- Carries the right side of a vacuum pump's frame on a flat steel deck; a matching support carries the left.
- Datum: deck surface, the vertical plane through the pump axis, and the frame's lower screw face. Forward is towards the motor; right is as seen from the motor end, looking back at the pump.
- Deck: three M6 screws, 75 mm right of the axis, at 52 mm forward, 8 mm back and 68 mm back. The deck is flat out to 97 mm.
- Frame: two M8 threads, also 75 mm out, in faces that look forward. One is 47 mm above the deck at 0; the other is 85 mm up and 68 mm forward.
- The axis is 160 mm above the deck. Behind 0 is a drum of 151 mm radius. Ahead is a cone, 119 mm radius narrowing to 95 mm.
- Load: 300 N vertical, plus 250 N fore and aft at each M8 screw.
- Indoor use; 1,000 a year.

The two frame faces are 68 mm apart and at different heights, so one upright plate with a tab turned in at each face reaches both. A long foot, bent from the same blank, takes the three deck screws. Laser cutting and bending 4 mm S355 makes it in one piece, and powder coat protects it.

The plate's outer face is 96 mm from the axis, just inside the flat deck. Its foot and tabs turn inward past the screw line, which is 21 mm from that face. The tabs are 26 mm wide. At 250 N fore and aft, a tab bends with 250 × 17 / (26 × 4² / 6) = 61 MPa, far below the steel's 355 MPa.

Behind the lower tab the plate's top edge stays under the drum and falls from 29 to 16 mm. Ahead, it slopes up to the higher tab beneath the cone. All bends have a 4 mm inside radius.

CAD program (build123d, mm):

```python
"""Right bracket. X runs back from the frame's lower screw face, Y up from the deck, and Z outward from the plate's outer face, 96 mm from the pump axis."""

from math import copysign, cos, hypot, radians, sin
from build123d import *

CUT = Mode.SUBTRACT
CLEAR = {4: 4.5, 5: 5.5, 6: 6.6, 8: 9, 10: 11}
FLANGE_T = 14
FRAME_L = 82
SHEET_T = 4
BRACKET_W = 31
BRACKET_HOLE = 21
BRACKET_REAR = 80
TAB_H = 26
TAB_CORNER = 6
FOOT_SCREWS = (-52, 8, 68)
FLANGE_TAB = 47
LEG_TAB = 85
LEG_Y = FLANGE_T - FRAME_L


def polar(r, angle, centre=(0, 0)):
    return centre[0] + r * cos(radians(angle)), centre[1] + r * sin(radians(angle))


def arc(centre, r, start, end):
    """Steps (x, y, radius) of a quarter turn at most; a positive radius turns left."""
    n = -int(-abs(end - start) // 90)
    return [(*polar(r, start + (end - start) * k / n, centre), r if end > start else -r) for k in range(1, n + 1)]


def profile(outline, plane=Plane.XY):
    with BuildSketch(plane) as sketch:
        with BuildLine():
            for a, b in zip(outline, [*outline[1:], outline[0]]):
                if len(b) == 3:
                    RadiusArc(a[:2], b[:2], -b[2])
                elif hypot(b[0] - a[0], b[1] - a[1]) > 1e-6:
                    Line(a[:2], b)
        make_face()
    return sketch.sketch


def prism(outline, z0, z1, taper=0):
    """An outline extruded from z0 to z1, narrowing by its draft."""
    with BuildPart() as part:
        extrude(profile(outline, Plane.XY.offset(z0)), z1 - z0, dir=(0, 0, 1))
        if taper:
            draft(part.faces().filter_by(Axis.Z, reverse=True), Plane.XY.offset(z0), taper if z1 > z0 else -taper)
    return part.part


def rod(d, z0, z1, places=((0, 0),), mode=Mode.ADD, on=Location()):
    with Locations(*[on * Pos(x, y, (z0 + z1) / 2) for x, y in places]):
        Cylinder(d / 2, abs(z1 - z0), mode=mode)


def hole(d, z0, z1, places=((0, 0),), on=Location()):
    rod(d, z0, z1, places, CUT, on)


BRACKET_FRONT, BRACKET_BACK = LEG_Y + SHEET_T, -2 * SHEET_T
BRACKET_TAIL = [(BRACKET_REAR, 16), (0, FLANGE_TAB - TAB_H / 2 - 5), (BRACKET_BACK, FLANGE_TAB - TAB_H / 2 - 5), *arc((BRACKET_BACK, FLANGE_TAB - TAB_H / 2 - 2.5), 2.5, 270, 90)]
BRACKET_SLOPE = [(BRACKET_BACK - SHEET_T, FLANGE_TAB + TAB_H / 2), (BRACKET_FRONT + 14, LEG_TAB + TAB_H / 2)]


def tab(start, end):
    """A flange from its bend outward."""
    corner = copysign(TAB_CORNER, end - start)
    return [(start, 2 * SHEET_T), (start, BRACKET_W - TAB_CORNER), (start + corner, BRACKET_W), (end - corner, BRACKET_W), (end, BRACKET_W - TAB_CORNER), (end, 2 * SHEET_T)]


def bracket_flange(start, end, screws):
    t = SHEET_T
    with BuildPart() as flange:
        extrude(profile([(0, 2 * t), (2 * t, 0, 2 * t), (2 * t, t), (t, 2 * t, -t)], Plane.YZ.offset(start)), end - start, dir=(1, 0, 0))
        extrude(profile(tab(start, end), Plane.XZ), t, dir=(0, 1, 0))
        for d, x in screws:
            hole(CLEAR[d], 0, -t, [(x, BRACKET_HOLE)], Plane.XZ.location)
    return flange.part


def make_left_bracket():
    """A side plate on a long foot; one tab takes the frame's flange and one its leg."""
    t, ear = SHEET_T, bracket_flange(-TAB_H / 2, TAB_H / 2, [(8, 0)])
    with BuildPart() as bracket:
        add(prism([(BRACKET_FRONT, 2 * t), (BRACKET_REAR, 2 * t), *BRACKET_TAIL, (BRACKET_BACK, FLANGE_TAB + TAB_H / 2), *BRACKET_SLOPE, (BRACKET_FRONT, LEG_TAB + TAB_H / 2)], 0, t))
        add(bracket_flange(BRACKET_FRONT, BRACKET_REAR, [(6, y) for y in FOOT_SCREWS]))
        add([Pos(0, FLANGE_TAB) * Rot(Z=90) * ear, Pos(LEG_Y - t, LEG_TAB) * Rot(Z=-90) * ear])
    return bracket.part


result = make_left_bracket().mirror(Plane.XY)
```
